The front wheel of a pool robot has an internal gear, which also has to turn the scrubbing brush. This part takes the drive from that ring, carries the brush's outer end and turns its tube.

Datum: the ring gear's inner face, on the brush's axis; z outward.

- Ring: 66 teeth, module 2, 20° pressure angle, from z = 0 to 14.5; its axis is 48 mm away.
- Fixed plastic bush: from z = −16.5 to −0.5, with a bore that widens from 14.4 to 14.7 mm.
- Brush tube: its end is at z = −17, with a hexagon socket 12.1 mm across flats and 12 mm deep. The floor has a central 3.4 mm screw hole.
- 122 rpm in pool water, unlubricated.
- A jammed brush loads it with 1.6 N m.
- The brush must come off for repair.
- 200,000 a year.

The distance of 48 mm to a 66-tooth ring fixes the gear at 18 teeth. They are 12 mm wide and stay inside the ring. If the brush jams, each tooth takes 1,640 / 18 = 91 N, which bends it with about 91 / (12 x 2 x 0.31) = 12 MPa.

Acetal carries that and runs in a plastic bush with only water between them. Moulding makes gear, journal and drive one piece.

The journal is 14 mm across at its inner end and widens with the mould's draft, like the bush, so the play stays near 0.4 mm. Beyond it, a 12 mm hexagon fills the tube's socket and carries the torque. A screw through its floor only holds the two together.

Gear and journal are hollow, to keep the walls even. Round the 8.8 mm bore the hexagon still sees only about 7 MPa of shear.

The model, in CadQuery:

```python
"""Brush gear. Its hollow journal runs in the bush and ends in a hexagon."""

from math import acos, cos, degrees, pi, radians, sin, tan
import cadquery as cq

FINE_DRAFT = 0.6
CLEAR = {2.9: 3.4, 3.5: 4.0, 4.2: 4.8}
MODULE = 2
BRUSH_TEETH = 18
GEAR_X, GEAR_WIDE, BACKLASH = 153.5, 12, 0.3
TUBE_X = 7.5
TUBE_LONG = 129
HEX = 12
HEX_DEEP = 12
JOURNAL_D = 14


def slope(angle):
    return tan(radians(angle))


def polar(r, angle):
    return r * cos(radians(angle)), r * sin(radians(angle))


def pin(d, tip, root, draft=FINE_DRAFT):
    """A round boss or hole along z: d across at its tip, and wider toward its root."""
    long = root - tip
    return cq.Solid.makeCone(d / 2, d / 2 + long * slope(draft), long, cq.Vector(0, 0, tip), cq.Vector(0, 0, 1))


def hexagon(flats, tip, root, draft=FINE_DRAFT):
    """A hexagon along z: flats across at its tip, and wider toward its root."""
    long = root - tip
    return (
        cq.Workplane("XY", origin=(0, 0, tip))
        .polygon(6, flats / cos(radians(30)))
        .workplane(offset=long)
        .polygon(6, (flats + 2 * long * slope(draft)) / cos(radians(30)))
        .loft(ruled=True)
    )


def gear_section(plane, teeth, thin=0):
    """An involute outline with a tooth on x, each flank set back by thin."""
    r = MODULE * teeth / 2
    base = r * cos(radians(20))
    root, tip = r - 1.25 * MODULE, r + MODULE
    involute = lambda at: tan(acos(min(base / at, 1))) - acos(min(base / at, 1))
    play = -BACKLASH / 4 - thin
    half = lambda at: degrees(pi / (2 * teeth) + involute(r) - involute(at) + play / at)
    root, tip = root - thin, tip - thin
    outline = plane.moveTo(*polar(root, -half(root)))
    for k in range(teeth):
        mid, after = k * 360 / teeth, (k + 1) * 360 / teeth
        outline = (
            outline.threePointArc(polar(r, mid - half(r)), polar(tip, mid - half(tip)))
            .lineTo(*polar(tip, mid + half(tip)))
            .threePointArc(polar(r, mid + half(r)), polar(root, mid + half(root)))
        )
        if k < teeth - 1:
            outline = outline.lineTo(*polar(root, after - half(root)))
    return outline.close()


def gear_teeth(teeth, z0, z1):
    bottom = gear_section(cq.Workplane("XY", origin=(0, 0, z0)), teeth)
    top = gear_section(bottom.workplane(offset=z1 - z0), teeth, (z1 - z0) * slope(FINE_DRAFT))
    return top.loft(ruled=True)


shoulder = TUBE_X + TUBE_LONG - GEAR_X
screw_hole = (
    cq.Workplane("XY", origin=(0, 0, shoulder - HEX_DEEP - 1))
    .circle(CLEAR[4.2] / 2)
    .extrude(HEX_DEEP + 1)
)

result = (
    gear_teeth(BRUSH_TEETH, 0, GEAR_WIDE)
    .cut(pin(MODULE * BRUSH_TEETH - 10.4, 3, GEAR_WIDE + 1))
    .union(pin(JOURNAL_D, shoulder + 0.2, 1))
    .union(hexagon(HEX, shoulder - HEX_DEEP, shoulder + 0.5))
    .cut(pin(8.8, shoulder - HEX_DEEP + 2.5, 4))
    .cut(screw_hole)
)
```
